The short-circuit trip of a 63 A breaker pole works by a plunger magnet in series with the load. Design its winding. The magnet needs about 790 ampere-turns at 315 A. The winding carries 63 A for years and 4.5 kA during a fault.

With x up from the pole's mid-height, y out from its back and z from its mid-plane, the magnet's axis runs along x at y 39.6, z 0. A 7.6 mm nylon tube lies on it. A steel frame encloses the space from x -19.9 to -6.6 and up to y 47.0, and is open towards the back. The side walls are at z ±7.6.

The two ends meet flat copper faces at y 30.4: one at x -17.5, z -5.5, the other at x -9, z 5.5. Those conductors must be linked only through the winding. Air in the cabinet is -5 to 40 °C. Make 200,000 a year.

790 ampere-turns at 315 A means 2.5 turns. The half turn also suits the connections, since it brings the two ends out on opposite sides of the axis.

I wind it from 3.2 mm enamelled copper wire, thick enough to carry the load current and stiff enough to keep its shape. At 63 A it runs at 63 / 8.04 = 7.8 A/mm². The wire is about 105 mm long: 0.0175 µΩm x 105 / 8.0 = 0.23 mΩ, or 0.9 W.

The mean diameter is 11 mm. That leaves 0.1 mm round the tube, 0.3 mm under the frame and 0.5 mm to each side wall. At 3.4 mm pitch the turns are only about 0.2 mm apart, and each leg touches the turn beside it about 2.6 mm behind the axis, so the enamel is needed to keep current from skipping a turn.

Both legs run straight for 9.2 mm through the frame's open side and stand end-on on the copper faces. Their ends are stripped for welding.

The part in CadQuery (millimetres):

```python
"""Trip coil, wound about z. Its origin is the pole's x -17.5, y 39.6, z 0.

Its z points along the pole's x, its y along the pole's y, and its x along the pole's -z.
"""

import cadquery as cq

STRAP_TOP = 30.4
COIL_V = 39.6
COIL_WIRE = 3.2
COIL_R = 5.5
COIL_PITCH = 3.4
COIL_TURNS = 2.5
d = COIL_WIRE
r = COIL_R
pitch = COIL_PITCH
turns = COIL_TURNS
legs = [COIL_V - STRAP_TOP] * 2
left = False

coil = cq.Wire.makeHelix(pitch, pitch * turns, r, lefthand=left).Edges()[0]
first, last = coil.startPoint(), coil.endPoint()
lead = cq.Edge.makeLine(first - cq.Vector(0, legs[0], 0), first)
tail = cq.Edge.makeLine(last, last - cq.Vector(0, legs[1], 0))
path = cq.Wire.assembleEdges([lead, coil, tail])

wire = (
    cq.Workplane("ZX", origin=(r, -legs[0], 0))
    .circle(d / 2)
    .sweep(path, isFrenet=True, transition="transformed")
)

result = wire
```
